Four of these posts hold up the plate on which a printer's head moves.

- Gap to bridge: 278 mm between a sheet-steel base and the underside of a 10 mm aluminium plate. All four must be equally long, as rails lie on the plate.
- Each end meets one M5 screw on the post's centreline. The upper screw projects 10 mm from the plate, the lower one 8 mm from the base.
- At the front posts the plate is a bar only 20 mm wide, centred on the post.
- A moving bed passes 32 mm behind the front posts' centreline.
- Load: the head's drive pushes sideways with up to 72 N at the top, 18 N a post, in either direction.
- Dry, warm surroundings. 1,600 posts a year.

A post of constant section with one screw at each end is a sawing job. Standard 20 × 20 structural profile in 6063-T6 matches the 20 mm bar above it, and its core hole of 4.2 mm is already the tapping size for M5. Each post therefore needs two saw cuts and two threads.

The threads are 13 mm deep, 3 mm more than the longer screw uses. The length is 278 mm, and the four posts of a frame are cut at one stop setting, since a difference would tilt the plate.

Stiffness decides, not strength. The section has about 7,400 mm⁴. With both ends held square, 18 N moves the top by 18 × 278³ / (12 × 69,000 × 7,400) = 0.06 mm. The sheet base lets the foot tilt, though: if it held no better than a hinge, the top would move four times as far, 0.25 mm. How far it moves in the frame is to be tested.

The part in FreeCAD (millimetres):

```python
"""Post."""

import FreeCAD as App
import Part
from FreeCAD import Vector

SHEET = 2
BOTTOM = 50
FLOOR = BOTTOM + SHEET
PLATE_T, TOP = 10, 342
UNDER, DECK = TOP - PLATE_T, FLOOR + SHEET
POST = 20
POST_L = UNDER - DECK
POST_THREAD = 13
PZ = Vector(0, 0, 1)
NZ = Vector(0, 0, -1)
PITCH = {2: 0.4, 2.5: 0.45, 3: 0.5, 4: 0.7, 5: 0.8, 6: 1, 8: 1.25}  # ISO metric coarse


def hole(shape, d, depth, way, point):
    return shape.cut(Part.makeCylinder(d / 2, depth, point, way))


def post_section(length):
    """20 x 20 structural profile, slot 6."""
    half = POST / 2
    section = Part.makeBox(POST, POST, length, Vector(-half, -half, 0))
    corners = [e for e in section.Edges if e.BoundBox.ZLength > length / 2]
    section = section.makeFillet(1.5, corners)

    points = [(half, -3.1), (half, 3.1), (8.2, 3.1), (8.2, 5.5), (6.7, 5.5), (4, 2.8), (4, -2.8), (6.7, -5.5), (8.2, -5.5), (8.2, -3.1)]
    outline = Part.makePolygon([Vector(x, y, 0) for x, y in points + points[:1]])
    slot = Part.Face(outline).extrude(Vector(0, 0, length))
    for i in range(4):
        section = section.cut(slot.rotated(Vector(0, 0, 0), Vector(0, 0, 1), 90 * i))

    return hole(section, 5 - PITCH[5], length, PZ, Vector(0, 0, 0))


post = post_section(POST_L)
post = hole(post, 5, POST_THREAD, PZ, Vector(0, 0, 0))
post = hole(post, 5, POST_THREAD, NZ, Vector(0, 0, POST_L))

result = post
Part.show(result)
```
